A toy robot's left foot splits along its middle plane, and this half closes it on the outward side. All positions are from that plane and the ankle axis, 35 mm above the floor. A 3 mm pin on the axis and another 15 mm ahead are fixed in the opposite half and reach 25 mm out; each brings up to 180 N, one up, one down. The wheel axle is 8 mm behind and 13 mm above the floor, its wheel 26.5 mm across and 19.5 to 26.5 mm out. The gear case ends 17.6 mm out, with 4.9 mm pegs to 20 mm at axle height, 26.2 mm behind and 48 mm ahead. A roller, 14 x 10 mm, turns on a 2 mm pin 67 mm ahead, 7 mm up, reaching 10 mm out. A trim is glued over the instep of this half; its two 3.9 mm pegs come down in the split 44 and 66 mm ahead, and end 26 and 23.6 mm above the floor. The shin comes in from above, 20 mm out, 28.5 mm ahead to 20.3 mm behind, and swings 8° each way. It must survive falls from a table; 100,000 a year.

Everything is already lying in the opposite half when this one comes down, so each pin needs a blind seat that finds it. I mould it in ABS, which takes knocks and self-tapping screws, with 1.5 mm walls and a 1.2 mm sole held 1 mm off the floor.

The ankle pin gets a close round seat. The second pin's seat is a slot, 3.4 mm long and 3.06 wide, so that a small error in the 15 mm spacing can't jam the closing. Each hub grows from the side wall to 20.2 mm from the split. The ankle pin fills 2.5 mm of the close part of its seat, where 180 N makes 24 MPa; ABS stands that for a short shove.

Two sockets take the gear case's pegs; the rear one runs on into the heel's wall. The opening for the shin reaches 21.2 mm out and leaves about 3.5 mm at front and back for the swing. Three screw bosses are blind, with the heads on the inward side, so none shows. Long inside corners have a 0.7 mm radius.

The part in CadQuery (millimetres):

```python
"""Left foot outer, as it lies in its mould.

u (x) runs backward from a point 11 mm ahead of the ankle axis, v (y) up from the floor, and h (z) outward from the split, here called the seam."""

import math
import cadquery as cq


def rect(u0, u1, v0, v1):
    return [(u0, v0), (u1, v0), (u1, v1), (u0, v1)]


WALL = 1.5
DRAFT = 1
RIB_DRAFT = 0.6
COVE = 0.7
PEG_D = 3
PILOT_D, BOSS_D = 2.05, 5.2
HIP_Y = 11
ANKLE_Z = 35
LINK_OFFSET = 15
ANKLE_PIN_D = 3
ANKLE_PIN_L = 50
ANKLE_HUB_H = 19.6
SOLE_Z, FOOT_TOP, FOOT_RIM_Z = 1, 43, 4.5
HEEL = [(-3, [(-29, 0), (-28.6, 20), (-16, 31.5), (35, 31.5), (44.5, 24), (45, 0)]), (FOOT_TOP, [(-25.5, 0), (-25.1, 18), (-14, 28.5), (32, 28.5), (39.5, 22), (40, 0)])]
TOE = [(-75.3, -5), (-8, -5), (-8, 30.5), (-29, 30.5), (-60, 27), (-73.5, 22)]
TOE_FACETS = [((-42, 3, 31.2), (-8, 3, 31.8), (-8, 30, 29.2)), ((-42, 3, 31.2), (-75, 3, 20.5), (-72, 21, 18.5)), ((-29, 30.5, 24), (-62, 26.5, 14.5), (-42, 22.5, 28.5))]
FOOT_RIM = [(-77.5, 0), (-76, 20), (-44, 34), (-18, 34), (-8, 33), (36, 34), (47, 25.5), (47.5, 0)]
ANKLE_DISC_D, ANKLE_DISC_H = 15, 31
FOOT_MOUTH, FOOT_COLLAR = (-21, 35, 21.2), (1.6, 1.2)
TOE_BAND, TOE_GROOVE = rect(-80, -62, 4, 30), rect(-80, -60, 13.6, 14.6)
INSTEP_PEGS = (-33, -55)
FOOT_SCREWS = [(-67.1, 9.6, 2), (-43, 21, 6), (34.2, 24.5, 3)]
WHEEL_D, WHEEL_W, WHEEL_X, AXLE_Y = 26, 7, 23, 19
ROLLER_D, ROLLER_W, ROLLER_Y = 14, 10, -56
HEEL_TIE_W = 8
PIN_D = 2
LONG_PIN_L = 20
STACK = 12.6
CASE_FLOOR = 2
GEARBOX_X = 3
GEARBOX_LUGS = (18.2, -56)
FOOT_CORNERS = [(9, 41, 27), (-7, 33, 28), (8, 33, 28), (-71, 7, 20), (-36, 11, 29), (-58, 5, 24), (-43, 17, 27), (31, 27, 28), (32, 13, 29)]


def slope(degrees):
    return math.tan(math.radians(degrees))


def strip(a, b, wide):
    """The outline of a bar from a to b."""
    across = (cq.Vector(*b, 0) - cq.Vector(*a, 0)).normalized().cross(cq.Vector(0, 0, wide / 2))
    return [(p[0] + s * across.x, p[1] + s * across.y) for p, s in ((a, 1), (b, 1), (b, -1), (a, -1))]


def inset(points, by):
    """An outline with its edges moved inward, all alike or each by its own amount."""
    by = by if isinstance(by, list) else [by] * len(points)
    sides = list(zip(points, points[1:] + points[:1]))
    hand = math.copysign(1, sum(a[0] * b[1] - b[0] * a[1] for a, b in sides))
    inward = [cq.Vector(a[1] - b[1], b[0] - a[0], 0).normalized() * hand for a, b in sides]
    out = []
    for k, p in enumerate(points):
        m, n = inward[k - 1], inward[k]
        det = m.x * n.y - m.y * n.x
        if abs(det) < 1e-6:
            du, dv = n.x * by[k], n.y * by[k]
        else:
            du, dv = (by[k - 1] * n.y - by[k] * m.y) / det, (by[k] * m.x - by[k - 1] * n.x) / det
        out.append((p[0] + du, p[1] + dv))
    return out


def outline(points, r=0):
    """A closed wire through points, its corners rounded by r, one radius or a list."""
    points = [cq.Vector(*p) for p in points]
    corners = []
    for k, (p, radius) in enumerate(zip(points, r if isinstance(r, list) else [r] * len(points))):
        back, on = points[k - 1] - p, points[(k + 1) % len(points)] - p
        half = back.getAngle(on) / 2
        if not radius or half > 1.56:
            corners.append([p])
            continue
        run = min(radius / math.tan(half), 0.48 * back.Length, 0.48 * on.Length)
        back, on = back.normalized(), on.normalized()
        middle = p + (back + on).normalized() * (run * math.tan(half) * (1 / math.sin(half) - 1))
        corners.append([p + back * run, middle, p + on * run])
    edges = []
    for corner, after in zip(corners, corners[1:] + corners[:1]):
        if len(corner) > 1:
            edges.append(cq.Edge.makeThreePointArc(*corner))
        edges.append(cq.Edge.makeLine(corner[-1], after[0]))
    return cq.Wire.assembleEdges(edges)


def lofted(wires):
    """A ruled loft whose flat faces are true planes."""

    def is_flat(face):
        points = [e.positionAt(k) for e in face.Edges() for k in (0, 0.5, 1)]
        normal = face.normalAt()
        return all(abs((p - points[0]).dot(normal)) < 1e-6 for p in points)

    faces = [
        cq.Face.makeFromWires(f.outerWire()) if f.geomType() == "BSPLINE" and is_flat(f) else f
        for f in cq.Solid.makeLoft(wires, True).Faces()
    ]
    return cq.Solid.makeSolid(cq.Shell.makeShell(faces))


def prism(points, h0, h1, r=0, draft=DRAFT):
    """An outline at h0, drawn up to h1; it narrows by the draft."""
    lean = (h1 - h0) * slope(draft)
    return lofted([
        outline([(*p, h0) for p in points], r),
        outline([(*p, h1) for p in inset(points, lean)], r and max(r - lean, 0.2)),
    ])


def rod(at, d, h0, h1, draft):
    """A round bar along the pull, d across at h0; it narrows toward h1 by the draft."""
    plane = cq.Plane((*at, h0), (0.8, 0.6, 0), (0, 0, 1))
    return cq.Solid.makeCone(d / 2, d / 2 - (h1 - h0) * slope(draft), h1 - h0).moved(cq.Location(plane))


def tower(levels, r, t=0):
    """A form on the seam with straight flanks, between two levels (v, [(u, h), ...]) whose corners are rounded by r. t: how far inside its skin."""
    wires, base = [], -1 if t > 0 else 0
    for (v, points), way in zip(levels, (1, -1)):
        v += way * t
        points = inset([(points[0][0], base), *points[1:-1], (points[-1][0], base)], [t] * (len(points) - 1) + [0])
        radii = [0, *[max(r - t, 0.5)] * (len(points) - 2), 0]
        wires.append(outline([(u, v + way * h * slope(RIB_DRAFT), h) for u, h in points], radii))
    return lofted(wires)


def above(plane):
    """All the space on the upper side of a plane."""
    return cq.Workplane(plane).rect(400, 400).extrude(200).val()


def facet(a, b, c, t=0):
    """The plane through three points (u, v, h), moved down by t."""
    a, b, c = cq.Vector(*a), cq.Vector(*b), cq.Vector(*c)
    normal = (b - a).cross(c - a).normalized()
    normal = normal * math.copysign(1, normal.z)
    return cq.Plane(a - normal * t, b - a, normal)


def toe_block(t=0):
    """A faceted form on the seam: an outline, drafted and sliced by planes, all edges rounded. t: how far inside its skin."""
    base = -1 if t > 0 else 0
    solid = prism(inset(TOE, t + base * slope(DRAFT)), base, 50)
    for f in TOE_FACETS:
        solid = solid.cut(above(facet(*f, t))).Solids()[0]
    return solid.fillet(max(3.4 - t, 0.5), cq.Workplane(obj=solid).edges("not <Z").vals())


def sole(t=0):
    return cq.Plane((0, SOLE_Z + t, 0), (1, 0, 0), (0, 1, -slope(RIB_DRAFT)))


def rounded_off(room, floor):
    """What lies above a floor of a room, with a rounded corner between that floor and the walls."""
    room = room.intersect(above(floor)).Solids()[0]
    return room.fillet(COVE, cq.Workplane(obj=room).faces("<Y").edges("not <Z").vals())


def notch(points, high):
    """An opening in the seam."""
    return prism(points, -1, high, 0, RIB_DRAFT)


def pin_seat(at, d, mouth, floor, play=0.06):
    """A blind hole that centres a pin on its last 3 mm."""
    r, foot = (d + play) / 2, floor - 2.8
    return (
        cq.Workplane("XZ")
        .polyline([(0, mouth), (r + (foot - mouth) * slope(DRAFT), mouth), (r, foot), (r, floor), (0, floor)])
        .close()
        .revolve(360, (0, 0, 0), (0, 1, 0))
        .rotate((0, 0, 0), (0, 0, 1), 37)
        .translate((*at, 0))
        .val()
    )


def pin_slot(at, d, mouth, floor, play=0.06, slide=0.4):
    """The seat of the second of two pins, slotted along the line between them."""
    (u, v), long, wide = at, (d + slide) / 2, (d + play) / 2
    return prism(rect(u - long, u + long, v - wide, v + wide), floor, mouth, d / 2, DRAFT)


def lead_in(at, mouth, d=PIN_D):
    return rod(at, d + 1, mouth - 0.1, mouth + 0.5, 45)


def pilot(at, mouth, floor):
    return rod(at, PILOT_D + 0.08, mouth, floor, RIB_DRAFT)


def screw_boss(at, end=0, high=50):
    return rod(at, BOSS_D, end, high, -RIB_DRAFT).cut(pilot(at, end - 1, min(high + 1, end + 19)))


def cove(solid, points, r=COVE):
    """Rounds the sharp inside corner nearest to each point, as far as it runs on without a kink."""
    edges = [e for e in solid.Edges() if e.Length() > 0.05]
    ends = [[(e.positionAt(k), e.tangentAt(k)) for k in (0, 1)] for e in edges]

    def is_hollow(edge):
        faces = edge.ancestors(solid, "Face").Faces()
        if len(faces) != 2:
            return False
        middle = edge.positionAt(0.5)
        a, b = [f.normalAt(middle) for f in faces]
        return a.cross(b).Length > 0.3 and solid.isInside(middle + (a - b) * 0.01)

    picked = []
    for p in points:
        corner = cq.Vertex.makeVertex(*p)
        by_distance = sorted(range(len(edges)), key=lambda k: edges[k].distance(corner))
        nearest = next(k for k in by_distance if is_hollow(edges[k]))
        if nearest not in picked:
            picked.append(nearest)
    for k in picked:
        for end, way in ends[k]:
            picked += [
                n for n in range(len(edges))
                if n not in picked
                and any((q - end).Length < 0.01 and abs(way.dot(along)) > 0.9 for q, along in ends[n])
                and is_hollow(edges[n])
            ]
    return solid.fillet(r, [edges[k] for k in picked])


def foot_mouth(low, high, by):
    front, back, wide = FOOT_MOUTH
    half = [(front, 0), (front + 0.3, wide - 6), (front + 10, wide), (back - 10, wide), (back - 0.3, wide - 6), (back, 0)]
    return tower([(FOOT_TOP + v, inset(half, [-by] * 5 + [0])) for v in (low, high)], 4 + by)


def foot_notches():
    mouth = foot_mouth(-4, 2, 0.01)
    wheels = notch(rect(AXLE_Y - 10, AXLE_Y + 10, -1, 5), WHEEL_X + WHEEL_W / 2 + 1)
    roller = notch(rect(ROLLER_Y - 6.6, ROLLER_Y + 6.6, -1, 4), ROLLER_W / 2 + 1)
    pegs = [
        cq.Workplane(cq.Plane((u, 23, 0), (0, 0, -1), (0, 1, 0))).circle((PEG_D + 1) / 2).extrude(9).val()
        for u in INSTEP_PEGS
    ]
    return [mouth, wheels, roller, *pegs]


def foot_skin():
    rim = tower([(-1, FOOT_RIM), (FOOT_RIM_Z, inset(FOOT_RIM, [0.7] * 7 + [0]))], 7)
    foot = tower(HEEL, 9).fuse(toe_block()).fuse(rim).intersect(above(sole()))

    disc = rod((HIP_Y + 2, ANKLE_Z - 1), ANKLE_DISC_D + 2 * ANKLE_DISC_H * slope(DRAFT), 0, ANKLE_DISC_H, DRAFT)
    disc = disc.fillet(0.6, cq.Workplane(obj=disc).edges(">Z").vals())
    bar = prism(inset(strip((-9, 25), (0, 40.5), 2), -(ANKLE_DISC_H - 20) * slope(DRAFT)), 20, ANKLE_DISC_H)
    bar = bar.fillet(0.5, cq.Workplane(obj=bar).faces(">Z").edges().vals())
    foot = foot.fuse(disc, bar)

    band = cq.Workplane("XY", origin=(0, 0, -1)).polyline(TOE_BAND).close().extrude(8).val()
    foot = foot.fuse(foot_mouth(-1, FOOT_COLLAR[1], FOOT_COLLAR[0]), *toe_block(-0.5).intersect(band).Solids())
    groove = prism(TOE_GROOVE, 10, 30, 0, -RIB_DRAFT).cut(toe_block(0.4))
    return foot.cut(*groove.Solids())


def foot_room():
    heel, toe = [rounded_off(room, sole(WALL - 0.3)) for room in (tower(HEEL, 9, WALL), toe_block(WALL))]
    return heel.fuse(toe)


def gearbox_posts():
    """Sockets in the foot that take the gearbox by its two lugs. The rear socket clears the tyre as stretched on its rim, and runs on into the heel's wall."""
    end = GEARBOX_X + STACK + CASE_FLOOR + 0.1
    places = [(AXLE_Y + u, WHEEL_D / 2) for u in GEARBOX_LUGS]
    holes = [rod(p, BOSS_D - 0.1 + 0.05, end - 1, 41, RIB_DRAFT) for p in places]
    sockets = [rod(p, BOSS_D + 2.6, end, 40, -RIB_DRAFT).cut(hole) for p, hole in zip(places, holes)]
    (u, v), r = places[0], HEEL_TIE_W / 2
    tie = prism(rect(u - r, u + 3 * r, v - r, v + r), end, 40, r - 0.2, -RIB_DRAFT).cut(holes[0])
    return [*sockets, tie]


def foot_outer():
    ankle, link, roller = (HIP_Y, ANKLE_Z), (HIP_Y - LINK_OFFSET, ANKLE_Z), (ROLLER_Y, ROLLER_D / 2)
    bosses = [screw_boss((u, v), end) for u, v, end in FOOT_SCREWS]
    hubs = [rod(p, ANKLE_PIN_D + 3.4, ANKLE_HUB_H + 0.6, 40, -RIB_DRAFT) for p in (ankle, link)]
    hubs.append(rod(roller, 4, ROLLER_W / 2 + 0.3, 40, -RIB_DRAFT))

    room = foot_room().cut(*bosses, *hubs, *gearbox_posts())
    foot = foot_skin().cut(*room.Solids())
    foot = cove(foot.Solids()[0], FOOT_CORNERS)

    floor = ANKLE_PIN_L / 2 + 0.3
    return foot.cut(
        *foot_notches(),
        pin_seat(ankle, ANKLE_PIN_D, 10, floor),
        pin_slot(link, ANKLE_PIN_D, 10, floor),
        *[lead_in(p, ANKLE_HUB_H + 0.6, ANKLE_PIN_D) for p in (ankle, link)],
        pin_seat(roller, PIN_D, 0, LONG_PIN_L / 2 + 0.3),
    )


result = cq.Workplane(obj=foot_outer())
```
